A sideboard drawer hangs from two of these, one on each side wall of its bay, and slides on them. Measured from the wall's face, the drawer side starts at 3.1 mm. It has a groove 17 mm high whose floor lies 9.1 mm from the wall. The groove runs the drawer side's full 414 mm. The wall is 18 mm thick, and 418 mm of depth is free behind the case's front edge. When the drawer is shut, the back of its front panel must come to rest at that edge. The loaded drawer weighs about 75 N; at 280 mm out, it presses down with 65 N at the front end of each runner and up with 28 N, 134 mm further back. It is used daily in a living room, and the hand pull must stay low. We need 2,400 a year.

The runner has to carry, guide and stop the drawer, so I use one plain strip of beech, sawn to 414 x 16 x 8 mm. Beech wears well against plywood and takes oil and wax, which the low pull depends on.

The 16 mm height leaves 1 mm of play in the 17 mm groove. The 8 mm thickness puts 4.9 mm of runner inside the groove and leaves 1.1 mm to its floor. The front end is flush with the case's edge, so the drawer's front panel stops against it.

A 3 mm chamfer on the inner edge of that end leads the drawer on. Three countersunk holes for 3.5 mm screws, at the middle and 175 mm each way, keep the heads flush, clear of the groove's floor. A 20 mm screw goes 12 mm into the 18 mm wall. The strip is symmetrical in height, so one part fits both sides.

The part in CadQuery (millimetres):

```python
"""Runner, drawn lying on the wall's face (z = 0): its front end is at x = -207, and its height runs along y."""

import cadquery as cq

RUNNER_T, RUNNER_H, RUNNER_L, RUNNER_SCREWS = 8, 16, 414, (-175, 0, 175)
LEAD_IN = 3


def screw_holes(body, places, d=3):
    return (
        body.faces(">Z")
        .workplane(origin=(0, 0, 0))
        .pushPoints(places)
        .cskHole(d + 0.4, 2 * d, 90)
    )


runner = (
    cq.Workplane("XY")
    .box(RUNNER_L, RUNNER_H, RUNNER_T, centered=(True, True, False))
    .edges(">Z and <X")
    .chamfer(LEAD_IN)
)
runner = screw_holes(runner, [(x, 0) for x in RUNNER_SCREWS], 3.5)

result = runner
```
